This shaft takes power from a small chain wheel outside a track module to the track's sprocket inside it. Positions are in mm from the track's middle, outward positive.

- Two 6902 bearings (15 x 28 x 7, inner ring 19.2 outside) occupy -34 to -27 and 27 to 34. Their inner rings turn with the shaft and are pressed on.
- Track sprocket: 17 bore, from -3.6 to 16.4, with a 5 x 5 x 16 key; it must not creep outward.
- Chain wheel: 11 bore, from 46.6 to 63.6, with a 4 x 4 x 12 key.

Sprocket and outer bearing go on from the outer end. The peak torque is 5.5 N·m, reversing, and the small chain then pulls sideways with 258 N at 48. We build 20 a year. Grit and damp hands reach the open parts.

Everything but the inner bearing arrives from one end, so the diameters step down outward from a 22 mm collar: 17 mm for the sprocket, 15 for the bearing, 14.5 for the neck and 11 for the chain wheel. An 18 mm step beside the collar touches only the inner bearing's 19.2 mm inner ring. A circlip groove at the hub's end keeps the sprocket against the collar.

C45 bar is turned from both ends. The journals are ground to 15.01 mm for a light press fit, and the shaft is blackened and oiled against rust; without the oil, blackening hardly protects. Both keyways lie in line, so they are milled in one setting.

The keyed end is weakest in torsion. With 8.5 mm left under the keyway, 16 × 5500/(π × 8.5³) gives 46 MPa. At the neck, where it leaves the bearing, 258 N on a 14 mm lever bends it with 12 MPa. Both are low for C45.

CAD program (CadQuery, mm):

```python
"""Drive shaft. Its inner end lies on z = 0, 34 mm inboard of the track's middle, and z points outward. From the inner end: journal, collar, keyed seat of the track's sprocket, journal, neck, keyed seat of the chain wheel."""

import cadquery as cq

LEAD_IN = 0.5  # chamfer on the shaft's ends and the collar's inner edge
PRESS = 0.02  # interference of the keys in their keyways; the bearings take half
TRACK_TEETH_W, WHEEL_TEETH_W = 7.2, 2.8
DRIVE_HUB_L, DRIVE_BORE = 20, 17
WHEEL_BORE = 11
SMALL_HUB_L = 17
SPROCKET_KEY, WHEEL_KEY = (5, 16, 3), (4, 12, 2.5)  # DIN 6885 A: width, length, depth in the shaft
CLIP_SLOT = 1.1
SHAFT_CLIP_GROOVE = 16.2
B6902 = (15, 28, 7, 19.2)
JOURNAL_D = B6902[0] + PRESS / 2
PLATE_T, PLATE_GAP = 3, 74
PLATE_OUT = PLATE_GAP / 2 + PLATE_T
HOUSING_L = 13
DRIVE_CHAIN_X = 48  # outboard of the track's middle
SHAFT_START = PLATE_OUT - HOUSING_L + B6902[2]  # the shaft's inner end, inboard of the track's middle
SHAFT_COLLAR_D, SHAFT_STEP_D, SHAFT_NECK_D, SHAFT_TAPER_L = 22, 18, 14.5, 1
SHAFT_SEAT_D, SHAFT_END_D = DRIVE_BORE - 0.02, WHEEL_BORE - 0.02
SHAFT_SEAT, SHAFT_END = SHAFT_START - TRACK_TEETH_W / 2, SHAFT_START + DRIVE_CHAIN_X - WHEEL_TEETH_W / 2  # the two sprockets' shoulders
SHAFT_L = SHAFT_END + SMALL_HUB_L
SHAFT_KEYS = [(SPROCKET_KEY, SHAFT_SEAT + DRIVE_HUB_L / 2, DRIVE_BORE), (WHEEL_KEY, SHAFT_END + SMALL_HUB_L / 2, WHEEL_BORE)]  # key, its middle, the hub's bore

width, journal_end = B6902[2], 2 * SHAFT_START
clip = SHAFT_SEAT + DRIVE_HUB_L
profile = [  # radius, height
    (0, 0),
    (JOURNAL_D / 2 - LEAD_IN, 0),
    (JOURNAL_D / 2, LEAD_IN),
    (JOURNAL_D / 2, width),
    (SHAFT_STEP_D / 2, width),
    (SHAFT_STEP_D / 2, width + 1),
    (SHAFT_COLLAR_D / 2 - LEAD_IN, width + 1),
    (SHAFT_COLLAR_D / 2, width + 1 + LEAD_IN),
    (SHAFT_COLLAR_D / 2, SHAFT_SEAT),
    (SHAFT_SEAT_D / 2, SHAFT_SEAT),
    (SHAFT_SEAT_D / 2, clip),
    (SHAFT_CLIP_GROOVE / 2, clip),
    (SHAFT_CLIP_GROOVE / 2, clip + CLIP_SLOT),
    (SHAFT_SEAT_D / 2, clip + CLIP_SLOT),
    (SHAFT_SEAT_D / 2, journal_end - width - 0.3),
    (SHAFT_SEAT_D / 2 - 0.3, journal_end - width),
    (JOURNAL_D / 2, journal_end - width),
    (JOURNAL_D / 2, journal_end),
    (SHAFT_NECK_D / 2, journal_end + SHAFT_TAPER_L),  # leads the bearing on
    (SHAFT_NECK_D / 2, SHAFT_END - 0.3),
    (SHAFT_NECK_D / 2 - 0.3, SHAFT_END),
    (SHAFT_END_D / 2, SHAFT_END),
    (SHAFT_END_D / 2, SHAFT_L - LEAD_IN),
    (SHAFT_END_D / 2 - LEAD_IN, SHAFT_L),
    (0, SHAFT_L),
]
shaft = cq.Workplane("XZ").polyline(profile).close().revolve(360, (0, 0), (0, 1))
for (key_width, key_length, in_shaft), middle, bore in SHAFT_KEYS:
    keyway = (
        cq.Workplane("YZ")
        .workplane(offset=bore / 2 - in_shaft)
        .center(0, middle)
        .slot2D(key_length, key_width - PRESS, 90)
        .extrude(key_width)
    )
    shaft = shaft.cut(keyway)

result = shaft
```
